- Guides the tail of a mower's floating shell on a fixed pin, and stops it when it is pushed forward.
- Datum: the pin's axis, at the lid's top face. y to the rear, z up, mm.
- Pin: ABS, moulded in one with the lid, 9 across. A washer of 16 sits on it, underside at z = 5.58, and keeps the shell from lifting.
- Lid: its top ends at y = 31.5, so screw heads under the shell's bosses hang clear behind it.
- Shell: two bosses at (±18, 44), 8.4 across with 3.3 pilot holes, feet at z = 5.28. The part moves with them.
- Travel of the shell: 12 back, where something else stops it, and 5 forward, where this part does. It swings 0.8 degrees about the pin and sinks up to 2.3.
- Load at the forward stop: 84 N when both wheels push backward against a tree.
- Must slide freely for years in rain and grit, without grease.
- 20,000 a year.

The part has to slide between a lid and a washer while sinking 2.3 mm, so less than 3 mm of height is left for it. A flat plate does it: stainless 304, 2.28 mm thick, which keeps 0.3 mm under the washer and 0.7 above the lid at the lowest point. It is pierced, blanked and then tumbled, so no burr scrapes the pin.

The slot is 9.4 wide, 0.2 mm of play on each side of the pin, enough to swing. Its rear end meets the pin after 5 mm of forward travel. Its front end is still 2.2 mm from the pin at the full 12 mm stroke, so a hit on the nose never loads the pin. At the stop 84 N on 9 x 2.28 mm is 4 MPa.

From 22 mm wide at its front edge the plate spreads to 50 at the tail, where two 4.6 mm holes take the screws into the shell.

CAD program (CadQuery, mm):

```python
"""Tongue. Its origin lies on the pin's axis, with the shell at rest; z = 0 is the plate's underside, 3 above the lid's top face."""

import cadquery as cq

BIG = (4.2, 3.3, 4.6, 8.4)
FLOAT_BACK = 12
FLOAT_AHEAD = 5
GUIDE_Y = 80
GUIDE_D = 9
TONGUE_T = 2.28
TONGUE_POSTS = [(18, 124)]
TONGUE_SLOT = (-FLOAT_BACK - 2, FLOAT_AHEAD - 0.15)


def both(places):
    """Each place on the left, then each on the right."""
    return [*places, *((-x, *rest) for x, *rest in places)]


def tongue_outline():
    (x, y), reach = TONGUE_POSTS[0], GUIDE_D / 2 - TONGUE_SLOT[0] + 6
    return [(-11, -reach), (11, -reach), (x + 7, y - GUIDE_Y - 6), (x + 7, y - GUIDE_Y + 6), (-x - 7, y - GUIDE_Y + 6), (-x - 7, y - GUIDE_Y - 6)]


tongue = (
    cq.Workplane("XY")
    .polyline(tongue_outline())
    .close()
    .extrude(TONGUE_T)
    .edges("|Z")
    .fillet(4)
    .faces(">Z")
    .workplane(origin=(0, 0, 0))
    .pushPoints([(0, sum(TONGUE_SLOT) / 2)])
    .slot2D(TONGUE_SLOT[1] - TONGUE_SLOT[0] + GUIDE_D + 0.4, GUIDE_D + 0.4, 90)
    .cutThruAll()
    .faces(">Z")
    .workplane(origin=(0, 0, 0))
    .pushPoints([(x, y - GUIDE_Y) for x, y in both(TONGUE_POSTS)])
    .hole(BIG[2])
)

result = tongue
```
